A pipetting head slides forward out of its instrument, and its pistons must uncouple from the motor's ram on the way. This plate is the link. It lies on the piston plate, 110 x 85 mm, whose top centre is the datum, and shuts the piston heads in. That plate has M3 threads at x ±18, y ±27 and at x ±45, y ±18.

The ram's foot is 30 mm wide, with a slot 72 mm long from front to back: a 15 mm opening between lips 2.1 mm thick, then a chamber 23 mm wide and 3 mm high. As the head leaves, the lips pass over a wall 3.8 mm high.

The ram pushes and pulls with up to 500 N. Pushing, it may all end on four pins at x ±45. Lost motion: 0.1 mm at most. The opening around the plate is 111 x 86 mm, with corners of 6.5 mm radius. Indoor use; 300 a year.

A tee rail pushes, pulls and lets go sideways without any moving part. I mill it in one piece with its plate from aluminium 6061-T6 and anodise it.

The neck is 14 mm wide and 2.2 mm high, so the 2.1 mm lips have the allowed 0.1 mm of play. The tee is 22 mm wide and 2.3 mm thick and stays clear of the chamber's roof. In a pull each wing takes 250 N, at most 4 mm out: 250 x 4 x 6 / (72 x 2.3²) = 16 MPa.

The plate is 4.5 mm thick, which carries the lips over the 3.8 mm wall. Pushing the pins bends it most at the inner screws, 27 mm from the pins: 250 x 27 x 6 / (71.6 x 4.5²) = 28 MPa.

The eight screw holes are countersunk. The ram's foot reaches over the edges of the inner four, so those heads must lie flush.

CAD program (FreeCAD, mm):

```python
"""Drive plate."""

import FreeCAD as App
import Part
from FreeCAD import Vector

CLEARANCE = {3: 3.4, 4: 4.5, 5: 5.5, 6: 6.6}
SIDES = (-1, 1)
INNER_L, INNER_W, INNER_R = 110, 85, 6
DRIVE_PLATE_T = 4.5
TEE_L = 72
TEE_W = 22
TEE_H = 2.3
NECK_W = 14
NECK_H = 2.2


def square(a, b=None):
    return [(i * a / 2, j * (b or a) / 2) for i in SIDES for j in SIDES]


def slabs(w, d, z0, z1, r=0):
    slab = Part.makeBox(w, d, z1 - z0, Vector(-w / 2, -d / 2, z0))
    if r:
        corners = [e for e in slab.Edges if abs(e.CenterOfMass.z - (z0 + z1) / 2) < 1e-6]
        slab = slab.makeFillet(r, corners)
    return slab


def clearance_holes(piece, d, length, places):
    """Through holes for these screws, countersunk."""
    for x, y, z in places:
        bore = Part.makeCylinder(CLEARANCE[d] / 2, length, Vector(x, y, z - length))
        sink = Part.makeCone(0, 1.12 * d, 1.12 * d, Vector(x, y, z - 1.12 * d))
        piece = piece.cut(bore).cut(sink)
    return piece


plate = slabs(INNER_L, INNER_W, 0, DRIVE_PLATE_T, r=INNER_R)
neck = slabs(NECK_W, TEE_L, DRIVE_PLATE_T, DRIVE_PLATE_T + NECK_H)
tee = slabs(TEE_W, TEE_L, DRIVE_PLATE_T + NECK_H, DRIVE_PLATE_T + NECK_H + TEE_H)
plate = plate.fuse(neck).fuse(tee).removeSplitter()
plate = clearance_holes(plate, 3, 8, [(x, y, DRIVE_PLATE_T) for x, y in square(36, 54) + square(90, 36)])

result = plate
Part.show(result)
```
